To raise the food on a charcoal grill, the cook turns this piece by hand, 2,000 a year. From the middle between two posts, its bushes bear on it from 354.5 to 366.5 mm out at each side, with 0.5 mm of play, and end at 384.5 mm. Two chains with links 11 mm wide wind directly on it from anchors 259 mm out; one may carry 120 N and the other 22 N. Turning takes up to 3.1 N m with friction, and the hand should need less than 30 N. The piece also slides 12 mm toward the cook to free a lock. A 3 mm lock disc is welded on against the cook-side bush, and a 28 mm end stop, held by an M4 screw, limits the slide at the other end. A locked crank must stand 5 N m.

A separate crank would need a joint that can slip, so shaft, arm and grip are one S235 bar, 12 mm thick, bent twice. With 120 N on one chain, the nearer bush carries about 105 N at 102 mm, which bends the bar with about 63 MPa.

The throw is 140 mm, so 3.1 N m takes 22 N at the hand; at 100 mm it would take 31 N. The grip reaches 70 mm beyond the arm's centre line. Both bends have an 18 mm centre-line radius, and the first begins 1.5 mm past the lock disc, so the disc sits on straight bar.

The plain end stands 12 mm out of its bush, which sets the slide. It is drilled 13 mm deep and tapped M4 for 10 mm. Both ends have a 1 mm chamfer, which helps the bar into the bushes and spares the hand. The journals and the thread are masked from paint.

The part in FreeCAD (millimetres):

```python
"""Crank shaft.

The origin is the centre of the plain end's face, 396.5 mm out from the middle between the posts.
The shaft runs from there toward -X, and the arm toward -Y.
"""

import math

import FreeCAD as App
import Part
from FreeCAD import Vector

POST = 25  # width of each post, a square tube
BOWL_L = 715  # length of the grill's bowl, which fills the space between the posts
SHAFT_D = 12
SHAFT_CHAMFER = 1
CRANK_X, CRANK_THROW, CRANK_R, GRIP_L = -407, 140, 18, 70
BUSH_FLANGE_T = 2
PULL = 12  # end play of the shaft: 5.2 frees the lock, and the welded frame and the fire's heat may take 4.4 more
STOP_SCREW_D = 4
TAP_DEPTH, TAP_DRILL_D, TAP_DRILL_DEPTH = 10, 3.3, 13  # in the shaft's end
POST_X = (BOWL_L + POST) / 2
POST_FACE_X = POST_X + POST / 2
BUSH_FACE_X = POST_FACE_X + BUSH_FLANGE_T
SHAFT_END_X = BUSH_FACE_X + PULL

arm_x = CRANK_X - SHAFT_END_X
bend = CRANK_R * math.sqrt(0.5)
center_1 = Vector(arm_x + CRANK_R, -CRANK_R, 0)
center_2 = Vector(arm_x - CRANK_R, -(CRANK_THROW - CRANK_R), 0)

p0 = Vector(0, 0, 0)
p1 = center_1 + Vector(0, CRANK_R, 0)
p2 = center_1 + Vector(-CRANK_R, 0, 0)
p3 = center_2 + Vector(CRANK_R, 0, 0)
p4 = center_2 + Vector(0, -CRANK_R, 0)
p5 = Vector(arm_x - GRIP_L, -CRANK_THROW, 0)

crank_path = Part.Wire([
    Part.LineSegment(p0, p1).toShape(),
    Part.Arc(p1, center_1 + Vector(-bend, bend, 0), p2).toShape(),
    Part.LineSegment(p2, p3).toShape(),
    Part.Arc(p3, center_2 + Vector(bend, -bend, 0), p4).toShape(),
    Part.LineSegment(p4, p5).toShape(),
])

profile = Part.Wire([Part.makeCircle(SHAFT_D / 2, p0, Vector(1, 0, 0))])
shaft = crank_path.makePipeShell([profile], True, False)
end_edges = [e for f in shaft.Faces if isinstance(f.Surface, Part.Plane) for e in f.Edges]
shaft = shaft.makeChamfer(SHAFT_CHAMFER, end_edges)

shaft = shaft.cut(Part.makeCylinder(STOP_SCREW_D / 2, TAP_DEPTH, p0, Vector(-1, 0, 0)))
shaft = shaft.cut(Part.makeCylinder(TAP_DRILL_D / 2, TAP_DRILL_DEPTH, p0, Vector(-1, 0, 0)))

result = shaft
Part.show(result)
```
